Middle section of a servo case, at most 15 mm thick with labels; 5,000 a year. Datum: case centre, z from the servo's underside; mm.
- Covers 35.5×15: seams z 6.3 and 20.4, four M1.6 screws on 32.5×12. Upper cover's opening 33.9×13.4, corners R6.6 (−x) and R5.6. Lower cover's opening x −13.75 to 1, 13.2 wide, corners R1.6, down to z 4.25.
- Motor Ø14.8: x 8.65, face z 18.3, pilot Ø3.5, M1.6 screws y ±4.25; 1.7 W heat.
- Output x −10.36: bearing Ø9×2.5 from z 16, 365 N. Its dog, R5.5, 24° wide, z 18.8–21.1, points +x at neutral; stop it at ±105° under 1.96 N·m.
- Potentiometer Ø9×4 below z 15: pilot Ø6.5, M1.6 screws (−4.06, ±3.7).
- Gear pins, placed within 0.02, gears above z 20.9: Ø1.5 (4.75, 1.1) from z 19.1; Ø2 (−1.76, 0) from 17.1; Ø1.2 (11.35, 1.1) from 19.1.
- Board 12.9 wide, x −13.6 to 0.85, top z 5.15; edge notches R1.08 at (−6, ±6.95).
- Grommet neck 5×2.4 round a 3.9×1.3 lead, −x end, z 5.8.

Heat has to spread from the motor, and three pin holes must keep to 0.02 mm, so I mill this from 6061-T6 and anodise it. Bearing seat, motor pilot and pin holes all open on the upper deck and are finished in one set-up. They are plugged for anodising: a film 0.01 mm thick would narrow each by about 0.01 mm, as much as the whole press.

The motor needs a 14.9 mm bore, which leaves 0.05 mm of wall at each side. I open a 4.1 mm window there. The deck rises 0.5 mm above the upper seam as a spigot for the cover, with 0.06 mm of play a side.

The pins are pressed 1.8, 3.8 and 1.8 mm deep, 0.01 mm tight. A sector of 126° left standing in the deck stops the dog: 180 − 63 − 12 = 105°. At full torque it bears about 216 MPa.

Two rails reach down to z 5.15 to carry the board, each with a small peg to locate it. With the lower cover's share, the grommet's notch is 2.2 mm high, so it squeezes the rubber. Label recesses 0.3 mm deep keep labels inside the 15 mm.

CAD program (CadQuery, mm):

```python
"""Body."""

from math import cos, radians, sin, sqrt
import cadquery as cq

LENGTH = 35.5
WIDTH = 15
CORNER_R = 1.2
END, SIDE = LENGTH / 2, WIDTH / 2
LOWER_SEAM = 6.3
UPPER_SEAM = 20.4
SCREW_PITCH = (32.5, 12)
GROOVE_Z, GROOVE_W, GROOVE_PITCH, GROOVES, GROOVE_R = 8.3, 1, 2.2, 5, 5
RELIEF = 0.3  # depth of the label recess, and of the grooves on the flats
GROOVE_RUN_OUT = SIDE + 0.03  # at the motor end the groove floor rises out of the side
LABEL_X, LABEL_R = (-11.5, 3.6), 2.5  # the same on the far side
LABEL_Z = (GROOVE_Z, GROOVE_Z + (GROOVES - 1) * GROOVE_PITCH + GROOVE_W)
MOTOR_X = 8.65
WINDOW_W = 4.1
MOTOR_FACE = 18.3
LEAD_Z = 5.8
M16, M16_PITCH, M16_CLEAR = 1.6, 0.35, 1.7
POT_THREAD = (3.1, 3.8)
MODULE = (0.3, 0.3, 0.3, 0.3, 0.4)
PINION_TEETH = (9, 9, 9, 12, 12)
WHEEL_TEETH = (18, 35, 35, 32, 31)
CENTRES = [m * (pinion + wheel) / 2 for m, pinion, wheel in zip(MODULE, PINION_TEETH, WHEEL_TEETH)]
STAGGER = 1.1  # the first and the third pin stand off the middle, so that the third clears the motor pinion
FIRST_X = MOTOR_X - sqrt(CENTRES[0] ** 2 - STAGGER ** 2)
PINS = [(FIRST_X, STAGGER), (FIRST_X - sqrt(CENTRES[3] ** 2 - STAGGER ** 2), 0), (FIRST_X + CENTRES[1], STAGGER)]
OUTPUT_X = PINS[1][0] - CENTRES[4]
LIGHT_PRESS = 0.01
PIN_D, PIN_L, PIN_TOP = (1.5, 2, 1.2), (12, 14, 12), 31.1
DECK = 20.9
GEAR_ROOM_END, GEAR_ROOM_Y, GEAR_ROOM_R, SPIGOT_PLAY = 16.95, 6.7, (6.6, 5.6), 0.06
MOTOR_BORE, MOTOR_SCREW_Y, MOTOR_SCREW_Z, MOTOR_SCREW_BORE = 14.9, 4.25, 19.5, 3.5
ROOM_X, ROOM_Y, ROOM_R, ROOM_TOP = (-16.75, 0.4), 5.85, (4, 3.1), 15  # the body's room for the potentiometer
LEDGE_Y = 6.6
RAIL_X, RAIL_Z = (-12, -0.8), 5.15
PEG_X, PEG_Y, PEG_R, PEG_Z = -6, 6.95, 1, 4.45  # a peg on each rail enters a notch of the board
NECK = (5, 2.4)
NOTCH = (NECK[0], NECK[1] - 0.2)  # squeezes the grommet's rubber by 18% onto the lead
SEAT_LEAD_IN = 0.1
PIN_FOOT = [PIN_TOP - length for length in PIN_L]
PIN_SEAT_D = [d - LIGHT_PRESS for d in PIN_D]
DOG_WAY_Z, DOG_WAY_R, DOG_WAY_CORNER, STOP_HALF_ANGLE, STOP_R = 18.6, 6, 0.52, 63, 4.65
LOWER_BEARING = (4, 9, 2.5)
LOWER_SEAT = 16
LOWER_BORE = LOWER_BEARING[1] - LIGHT_PRESS
MOTOR_PILOT = (3.5, 2)
POT_PILOT = (6.5, 0.8)
POT_EAR = (6.3, 3.7)


def corners(pitch):
    return [(sx * pitch[0] / 2, sy * pitch[1] / 2) for sx in (-1, 1) for sy in (-1, 1)]


CASE_SCREWS = corners(SCREW_PITCH)
MOTOR_SCREWS = [(MOTOR_X, side * MOTOR_SCREW_Y) for side in (-1, 1)]
POT_SCREWS = [(OUTPUT_X + POT_EAR[0], side * POT_EAR[1]) for side in (-1, 1)]
PEGS = [(PEG_X, side * PEG_Y) for side in (-1, 1)]
GROOVE_LEVELS = [GROOVE_Z + k * GROOVE_PITCH for k in range(GROOVES)]


def level(z):
    return cq.Workplane("XY", origin=(0, 0, z))


def pad(x0, x1, half, r0=0, r1=0):
    """A rectangle from x0 to x1, with corner radius r0 at the one end and r1 at the other."""
    sketch = cq.Sketch().push([((x0 + x1) / 2, 0)]).rect(x1 - x0, 2 * half).reset()
    for end, r in (("<X", r0), (">X", r1)):
        if r:
            sketch = sketch.vertices(end).fillet(r).reset()
    return sketch


def blind_hole(d, core, depth, drilled, point=0.3):
    """A tapped or reamed blind hole that runs up from z = 0."""
    points = [(0, 0), (d / 2, 0), (d / 2, depth), (core / 2, depth), (core / 2, drilled), (0, drilled + point * core)]
    return cq.Workplane("XZ").polyline(points).close().revolve(360, (0, 0, 0), (0, 1, 0))


def lead_in(x, y, z, d):
    """The cone that eases the mouth, at height z, of a seat of diameter d."""
    cone = cq.Solid.makeCone(
        d / 2 - SEAT_LEAD_IN, d / 2 + SEAT_LEAD_IN, 2 * SEAT_LEAD_IN, cq.Vector(x, y, z - 2 * SEAT_LEAD_IN)
    )
    return cq.Workplane(obj=cone)


def polar(r, angle):
    return r * cos(angle), r * sin(angle)


def groove(z):
    """What one pair of cooling grooves takes from the two ends of the body."""
    floor_end = END - RELIEF
    return (
        level(z).placeSketch(pad(-END - 1, LABEL_X[0], SIDE + 1)).extrude(GROOVE_W)
        .union(level(z).placeSketch(pad(floor_end - GROOVE_R, END + 1, SIDE + 1)).extrude(GROOVE_W))
        .cut(level(z).placeSketch(pad(-floor_end, 0, SIDE - RELIEF, GROOVE_R)).extrude(GROOVE_W))
        .cut(level(z).placeSketch(pad(0, floor_end, GROOVE_RUN_OUT, 0, GROOVE_R)).extrude(GROOVE_W))
    )


def gear_room_outline(inset=0):
    return pad(inset - GEAR_ROOM_END, GEAR_ROOM_END - inset, GEAR_ROOM_Y - inset, *(r - inset for r in GEAR_ROOM_R))


def dog_way():
    """The recess of the deck in which the output gear's dog swings; the sector that is left is its stop."""
    height = DECK - DOG_WAY_Z
    plane = cq.Workplane("XY", origin=(OUTPUT_X, 0, DOG_WAY_Z))
    sector = [(0, 0), *[polar(WIDTH * 2, radians(180 + a)) for a in (-STOP_HALF_ANGLE, STOP_HALF_ANGLE)]]
    return (
        plane.circle(DOG_WAY_R).extrude(height)
        .cut(plane.polyline(sector).close().extrude(height))
        .union(plane.circle(STOP_R).extrude(height))
        .edges("|Z")
        .filter(lambda e: e.Center().x < OUTPUT_X and abs(e.Center().y) > STOP_R)
        .fillet(DOG_WAY_CORNER)
    )


def rails_outline():
    return pad(*RAIL_X, LEDGE_Y - SPIGOT_PLAY)


body = level(LOWER_SEAM).placeSketch(pad(-END, END, SIDE, CORNER_R, CORNER_R)).extrude(UPPER_SEAM - LOWER_SEAM)
for z in GROOVE_LEVELS:
    body = body.cut(groove(z))
label = pad(*LABEL_X, (LABEL_Z[1] - LABEL_Z[0]) / 2, 0, LABEL_R)
for side in (-1, 1):
    floor = cq.Plane(origin=(0, side * (SIDE - RELIEF), sum(LABEL_Z) / 2), xDir=(1, 0, 0), normal=(0, side, 0))
    body = body.cut(cq.Workplane(floor).placeSketch(label).extrude(1))
body = (
    body
    .cut(level(0).center(MOTOR_X, 0).circle(MOTOR_BORE / 2).extrude(MOTOR_FACE))
    .cut(level(0).center(MOTOR_X, 0).rect(WINDOW_W, WIDTH + 2).extrude(MOTOR_FACE))
    .cut(cq.Workplane("XY", origin=(-END, 0, LEAD_Z)).box(4, *NOTCH))
)

# rails that locate the bottom cover and carry the board, their pegs, and the potentiometer's room
pegs = (
    level(PEG_Z).pushPoints(PEGS).circle(PEG_R).extrude(RAIL_Z - PEG_Z)
    .intersect(level(PEG_Z).placeSketch(rails_outline()).extrude(RAIL_Z - PEG_Z))
)
body = (
    body
    .union(level(RAIL_Z).placeSketch(rails_outline()).extrude(LOWER_SEAM - RAIL_Z))
    .union(pegs)
    .cut(level(0).placeSketch(pad(*ROOM_X, ROOM_Y, *ROOM_R)).extrude(ROOM_TOP))
)
for at in POT_SCREWS:
    body = body.cut(blind_hole(M16, M16 - M16_PITCH, *POT_THREAD).translate((*at, ROOM_TOP)))

# the deck is the spigot for the gear cover; the dog's way and the seats
body = (
    body
    .union(level(UPPER_SEAM).placeSketch(gear_room_outline(SPIGOT_PLAY)).extrude(DECK - UPPER_SEAM))
    .cut(dog_way())
    .copyWorkplane(level(DECK))
    .pushPoints([(MOTOR_X, 0)])
    .hole(MOTOR_PILOT[0])
    .copyWorkplane(level(DECK))
    .pushPoints(MOTOR_SCREWS)
    .cboreHole(M16_CLEAR, MOTOR_SCREW_BORE, DECK - MOTOR_SCREW_Z)
    .copyWorkplane(level(DECK))
    .pushPoints([(OUTPUT_X, 0)])
    .cboreHole(POT_PILOT[0], LOWER_BORE, DECK - LOWER_SEAT)
    .cut(lead_in(OUTPUT_X, 0, DOG_WAY_Z, LOWER_BORE))
)
for at, foot, d in zip(PINS, PIN_FOOT, PIN_SEAT_D):
    body = (
        body
        .cut(level(foot).center(*at).circle(d / 2).extrude(DECK - foot))
        .cut(lead_in(*at, DECK, d))
    )
body = body.copyWorkplane(level(UPPER_SEAM)).pushPoints(CASE_SCREWS).hole(M16_CLEAR)

result = body
```
